In a small flying toy the propeller sits on two ball bearings on a fixed-diameter shaft. A clip higher up limits how far it can lift. This part fills the space between them.

- Datum: the upper face of the top bearing, heights upward.
- Shaft: 2.0 mm, turning with the bearing's inner ring.
- Bearing: inner ring 2.6 outside; the outer ring begins at 3.4 and turns at up to 12,000 rpm. A shield turns with it and fills the space from 2.66 to 3.4, sunk 0.15 below the datum. Neither may be touched.
- Clip: underside at 1.9, 4 mm across, with a 1.3 mm opening on one side.
- The propeller must keep 0.3 mm of axial play.
- Load: only the propeller's own weight and small knocks.
- Workers drop it on the shaft by hand, without looking which way up it is.
- Needed: 500,000 a year.

Length follows from the gap: 1.9 less 0.3 mm of play is 1.6 mm. The load is slight, so a moulded PA6 ring does the work of a turned one at less cost.

The end faces are 3 mm across. That covers the 2.6 mm inner ring and stays 0.2 mm a side inside the spinning outer ring. The face does overhang the shield, but that lies 0.15 mm lower. Between the faces the body widens to 4 mm, the clip's own diameter, which leaves a wall of 0.94 mm and something to pick up. Cones 0.4 mm high join the two diameters.

The bore is 2.12 mm, loose on the shaft, with a lead-in at each end. Both ends are alike, so the collar cannot be fitted wrongly.

The part in CadQuery (millimetres):

```python
"""Collar. A loose spacer under the clip, which bears on the bearing's inner ring only"""

import cadquery as cq

NECK_D = 2
RUNNING_PLAY = 0.12
COLLAR_D, COLLAR_FACE_D, COLLAR_L = 4, 3, 1.6

bore, face = (NECK_D + RUNNING_PLAY) / 2, COLLAR_FACE_D / 2
collar = (
    cq.Workplane("XZ")
    .polyline([(bore + 0.1, 0), (face, 0), (COLLAR_D / 2, 0.4), (COLLAR_D / 2, COLLAR_L - 0.4), (face, COLLAR_L), (bore + 0.1, COLLAR_L),
               (bore, COLLAR_L - 0.25), (bore, 0.25)])
    .close()
    .revolve(360, (0, 0, 0), (0, 1, 0))
)

result = collar
```
